Wanted: the lid of a robot wrist, which also holds the outer pivot of the wrist's pitch joint. All places are from the pitch axis. z = 0 is the middle of the wrist.

1. The opening is a circle of R32 about (−8.5, −3.5), with an 8 mm wide bay that ends in a half round about (27, −1). It is 3 mm deep, from z = 20.5 to 23.5. Inside, the room is R32 as well, but at the case's far end the wall is cut away from x = −10.5 to 10.5.
2. Tapping screws of 2.2 mm go in at (−0.5, 24.3), (−16.5, 24.3), (−18.5, −30.5) and (27, −1), on faces at z = 20.5.
3. The servo's case fills x = ±10, y = 10 to −30, up to z = 17. Its lead, 4.4 wide, leaves at y = 10, z = 12.5.
4. A shoulder screw, M4 with 5 mm of thread, sits on the axis in line with the servo's shaft, and takes 30 N sideways.
5. The motor sheds about 0.6 W.
6. A fork passes at z = 24.5.
7. 200 a year, no moulds.

At 200 a year without moulds I print the lid in PETG, outer face down. It follows the round opening with 0.3 mm of gap, bay included, and is 3 mm thick, so it ends flush.

The pivot has to stand on the servo's axis, so a socket under the lid grips the last 4.5 mm of the case with 0.1 mm of play. The round room limits its shape. A rim of full width would put one far corner 35 mm from the circle's centre, outside R32. I make the far end a tab 8 mm wide, whose corner lies at 31.2 mm.

On the axis a boss makes the wall 6 mm deep for an M4 heat-set insert and clears the case by 0.5 mm. The screw heads are sunk by 1.5 mm, and their recesses run out at the rim where it is near. With 0.6 W behind it, the lid needs no vents.

CAD program (CadQuery, mm):

```python
"""Wrist cover."""

import math
import cadquery as cq

CASE_L, CASE_W, CASE_MID = 40, 20, 10
CASE_BELOW = 26.5
GROMMET = (1.5, 4.4, 3.5)
HORN_FACE = 18
LEAD_IN = 0.5
CORE = 23.5
WALL = 3
ROOM = CORE - WALL
SERVO_WAYS = (0, 90, -90)  # how the servo lies in upper arm, forearm and wrist
HORN_Z = 27.5  # the face of the servo's horn lies this far below z = 0
EARS_Z = HORN_FACE - HORN_Z
INSERT_D, INSERT_H = 5, 6  # heat-set insert M4
COVER_PLAY = 0.3
COVER_SEAT = 1.5
COVER_HOLE = 2.6
COVER_RECESS = 4.6
TAIL_PLAY, TAIL_WALL, TAIL_GRIP, TAIL_SIDE, TAIL_END = 0.1, 2, 4.5, 8, 8  # each cover's socket on its servo's case
WRIST_DRUM_AT, WRIST_DRUM_R = (-8.5, -3.5), 35
WRIST_HOLES = [(-0.5, 24.3), (-16.5, 24.3)]
WRIST_POSTS = [*WRIST_HOLES, (-18.5, -30.5)]
WRIST_TAB, WRIST_TAB_W = (27, -1), 8  # the cover's front screw
WRIST_SCREWS = [*WRIST_POSTS, WRIST_TAB]


def servo_pocket(depth, play):
    """Room for a servo's case from z = 0 down, with a lead-in."""
    length, width = CASE_L + 2 * play, CASE_W + 2 * play
    spread = 2 * LEAD_IN * math.tan(math.radians(30))
    lead_in = (
        cq.Workplane("XY", origin=(CASE_MID, 0, -LEAD_IN))
        .rect(length, width)
        .workplane(offset=LEAD_IN)
        .rect(length + spread, width + spread)
        .loft()
    )
    return (
        cq.Workplane("XY", origin=(CASE_MID, 0, 0))
        .rect(length, width)
        .extrude(-depth)
        .union(lead_in)
    )


def tail_socket():
    """The rim under a cover that fits over the servo's case: it puts the shoulder screw on the servo's axis and takes its side load."""
    mouth, more = EARS_Z + CASE_BELOW - TAIL_GRIP, TAIL_PLAY + TAIL_WALL
    start = CASE_MID - CASE_L / 2 - more
    height = ROOM - mouth
    plane = cq.Workplane("XY", origin=(start, 0, mouth))
    sides = plane.box(TAIL_SIDE - start, CASE_W + 2 * more, height, centered=(False, True, False))
    end = plane.box(CASE_L + 2 * more, TAIL_END, height, centered=(False, True, False), combine=False)
    pocket = (
        servo_pocket(height, TAIL_PLAY)
        .rotate((0, 0, 0), (1, 0, 0), 180)
        .translate((0, 0, mouth))
    )
    notch = cq.Workplane("XY", origin=(start, 0, mouth)).box(
        2 * more, GROMMET[1] + 1.2, TAIL_GRIP, centered=(True, True, False)
    )
    return sides.union(end).cut(pocket).cut(notch)


def wrist_opening(play=0):
    """The drum's room and the tab for the cover's front screw."""
    plane = cq.Workplane("XY", origin=(0, 0, ROOM))
    drum = plane.moveTo(*WRIST_DRUM_AT).circle(WRIST_DRUM_R - WALL - play).extrude(WALL)
    tab_end = (
        cq.Workplane("XY", origin=(*WRIST_TAB, ROOM))
        .circle(WRIST_TAB_W / 2 - play)
        .extrude(WALL)
    )
    tab = cq.Workplane("XY", origin=(WRIST_TAB[0] - WRIST_TAB_W, WRIST_TAB[1], ROOM)).box(
        WRIST_TAB_W, WRIST_TAB_W - 2 * play, WALL, centered=(False, True, False)
    )
    return drum.union(tab.union(tab_end))


servo_way = SERVO_WAYS[2]
boss_h = INSERT_H - WALL
recess = WALL - COVER_SEAT

cover = (
    wrist_opening(COVER_PLAY)
    .union(cq.Workplane(obj=cq.Solid.makeCone(7.5, 9, boss_h, pnt=cq.Vector(0, 0, ROOM - boss_h))))
    .union(tail_socket().rotate((0, 0, 0), (0, 0, 1), servo_way))
)
cover = (
    cover.copyWorkplane(cq.Workplane("XY", origin=(0, 0, CORE)))
    .pushPoints([(0, 0)])
    .hole(INSERT_D)
    .pushPoints(WRIST_SCREWS)
    .cboreHole(COVER_HOLE, COVER_RECESS, recess)
)

# The heads lie in recesses, which run out where the rim is near
for x, y in WRIST_POSTS:
    angle = math.degrees(math.atan2(y - WRIST_DRUM_AT[1], x - WRIST_DRUM_AT[0]))
    cover = cover.cut(
        cq.Workplane("XY")
        .box(COVER_RECESS, COVER_RECESS, recess, centered=(False, True, False))
        .rotate((0, 0, 0), (0, 0, 1), angle)
        .translate((x, y, CORE - recess))
    )

result = cover
```
